A flooded bow section, 252 mm long and 165.1 mm outside, joins a survey vehicle's pressure hull to its camera bulkhead. Both neighbours enter it 16 mm with 159.4 mm spigots, each with six M4 threads 8 mm in, at 60 degrees from the top. From the aft end, on top: a tow bracket with an inner plate has M5 screws at x 35, 85 and 135, y ±13.5, and 8 mm vents at x 60 and 110, y ±13.5; it pulls with 705 N, aft and upward. A transponder collar of 61.4 mm sits at x 194, with M3 screws into the skin at x 157 and 231 and 25 degrees to each side, and 6 mm vents at x 226, y ±18.5. Below, a cradle's M5 screws at x 26 and 60 clamp 8 mm sleeves to the skin; their inner nut bar has M4 threads at x 37 and 49. Two 6 mm leads with 16 mm plugs leave the belly, and one each side. It must drain on deck. One yearly.

The sea stands on both sides, so pressure doesn't size this wall; the screws do. I start from 6061-T6 tube with a 3.175 mm wall and turn a 159.6 mm seat, 18 mm deep, in each end. That leaves 2.75 mm, enough for an M4 countersink 2.35 deep. The shell is anodised after drilling.

The openings follow the neighbours. The transponder's hole is 62 mm. Its collar's four screws have no nuts, so their holes are drilled 2.5 mm and tapped M3, which gives six turns in the wall; the program draws them at the thread's full 3 mm. The belly hole at x 157 is 25 mm, because the second 16 mm plug has to pass beside the first 6 mm lead. One plug passes each side, at x 120, so 18 mm does there.

Air must leave as the shell sinks, so the skin is drilled through under the bracket's four vents and the collar's two. Two 5 mm holes along the belly, at x 194 and 219, drain it. The cradle's two holes get 9 mm spot faces, 0.3 mm deep, so that the sleeves stand on a flat and not on a curve.

CAD program (FreeCAD, mm):

```python
"""Bow shell."""

import math
import FreeCAD as App
import Part
from FreeCAD import Vector

HULL_D = 165.1
HULL_WALL = 3.175
HULL_R = HULL_D / 2
INNER_R = HULL_R - HULL_WALL
MOUTH_R = 79.8
CONE_L = 78
TAIL_RING_L = 22
STERN_L = 173
RING_L = 23
TUBE_L = 556
BOW_L = 252
STERN_X = CONE_L + TAIL_RING_L
TUBE_X = STERN_X + STERN_L + RING_L
BOW_X = TUBE_X + TUBE_L + RING_L
SHELL_SPIGOT_L = 16
SEAT_EXTRA, SEAT_RAMP = 2, 15  # a seat is this much deeper than its spigot, and runs out into the bore at this angle
EDGE = 0.5
SCREW_INSET = 8
SCREW_ANGLES = [0, 60, 120, 180, 240, 300]  # from the top toward port
CLEAR = {3: 3.4, 4: 4.5, 5: 5.5, 6: 6.6}
SINK_D = 9.2
BELLY_HOLE_D = 25
BELLY_HOLE_X, DRAIN_XS, DRAIN_D = 1032, (1069, 1094), 5
SIDE_HOLE_X, SIDE_HOLE_D = 995, 18  # a wet plug passes
TOW_X = 960
TOW_BOLTS = [(x, y) for x in (-50, 0, 50) for y in (-13.5, 13.5)]
TOW_VENTS, TOW_VENT_D = [(x, y) for x in (-25, 25) for y in (-13.5, 13.5)], 8  # the air leaves the bow here and through the collar
BEACON_X = 1069
BEACON_HOLE_D = 62
COLLAR_SCREWS = [(-37, 0), (37, 0), (0, -25), (0, 25)]  # along the hull, and degrees round it
COLLAR_VENTS, COLLAR_VENT_D = [(32, -18.5), (32, 18.5)], 6
SADDLE_BOLT_X = 918
SPOT_D = 9
FRONT_SPOT = 0.3
NUT_BAR_PITCH = 34
NUT_BAR_FIXING_PITCH = 12
SIDES = (1, -1)


def section(points):
    corners = [Vector(x, r, 0) for x, r in points]
    return Part.Face(Part.makePolygon(corners + corners[:1]))


def radial(x, angle):
    """A place on the hull's skin, and the direction outward."""
    out = Vector(0, math.sin(math.radians(angle)), math.cos(math.radians(angle)))
    return Vector(x, 0, 0) + out * HULL_R, out


def upright(x, y):
    """A place level with the hull's top, and the direction up."""
    return Vector(x, y, HULL_R), Vector(0, 0, 1)


def drilled(place, d, depth, lead=1.0):
    """A hole down from a place, begun lead above it."""
    point, out = place
    return Part.makeCylinder(d / 2, depth + lead, point + out * lead, out * -1)


def countersink(place, d, sink):
    point, out = place
    depth = (sink - d) / 2
    return Part.makeCone(d / 2, sink / 2 + EDGE, depth + EDGE, point - out * depth, out)


def seat_outline(inner, seat, entry):
    """One end's bore, from the mouth inward."""
    r = entry[-1][1]
    return [*entry, (seat, r), (seat + (r - inner) / math.tan(math.radians(SEAT_RAMP)), inner)]


SHELL_SEAT = seat_outline(INNER_R, SHELL_SPIGOT_L + SEAT_EXTRA, [(0, MOUTH_R + EDGE), (EDGE, MOUTH_R)])


def tube_outline(length, seat):
    end = [*seat[::-1], (0, HULL_R)]
    return end + [(length - x, r) for x, r in reversed(end)]


def shell_screws(length):
    return [radial(x, a) for x in (SCREW_INSET, length - SCREW_INSET) for a in SCREW_ANGLES]


NUT_BAR_HOLES, NUT_BAR_FIXINGS = ([s * pitch / 2 for s in SIDES] for pitch in (NUT_BAR_PITCH, NUT_BAR_FIXING_PITCH))
SADDLE_BOLT_XS = [SADDLE_BOLT_X - x for x in NUT_BAR_HOLES]
BOW_OPENINGS = [(BELLY_HOLE_X - BOW_X, 180, BELLY_HOLE_D), *[(x - BOW_X, 180, DRAIN_D) for x in DRAIN_XS],
                *[(x - BOW_X, 180, CLEAR[5]) for x in SADDLE_BOLT_XS], *[(SIDE_HOLE_X - BOW_X, a, SIDE_HOLE_D) for a in (90, 270)]]
BOW_BAR_SCREWS = [radial(SADDLE_BOLT_X - BOW_X + x, 180) for x in NUT_BAR_FIXINGS]
BOW_VENTS = [(TOW_VENT_D, [(TOW_X - BOW_X + x, y) for x, y in TOW_VENTS]), (COLLAR_VENT_D, [(BEACON_X - BOW_X + x, y) for x, y in COLLAR_VENTS])]

shell = section(tube_outline(BOW_L, SHELL_SEAT)).revolve(Vector(0, 0, 0), Vector(1, 0, 0), 360)

screws = shell_screws(BOW_L) + BOW_BAR_SCREWS
holes = [drilled(place, CLEAR[4], 2 * HULL_WALL) for place in screws]
holes += [drilled(radial(x, angle), d, 2 * HULL_WALL) for x, angle, d in BOW_OPENINGS]
holes.append(drilled(radial(BEACON_X - BOW_X, 0), BEACON_HOLE_D, 4 * HULL_WALL))
holes += [drilled(upright(TOW_X - BOW_X + x, y), CLEAR[5], 2 * HULL_WALL) for x, y in TOW_BOLTS]
for d, places in BOW_VENTS:
    holes += [drilled(upright(x, y), d, 3 * HULL_WALL) for x, y in places]
holes += [drilled(radial(BEACON_X - BOW_X + x, a), 3, 2 * HULL_WALL) for x, a in COLLAR_SCREWS]
shell = shell.cut(holes)

sinks = [countersink(place, CLEAR[4], SINK_D) for place in screws]
spots = [drilled(radial(x - BOW_X, 180), SPOT_D, FRONT_SPOT) for x in SADDLE_BOLT_XS]
shell = shell.cut(sinks + spots)

result = shell
Part.show(result)
```
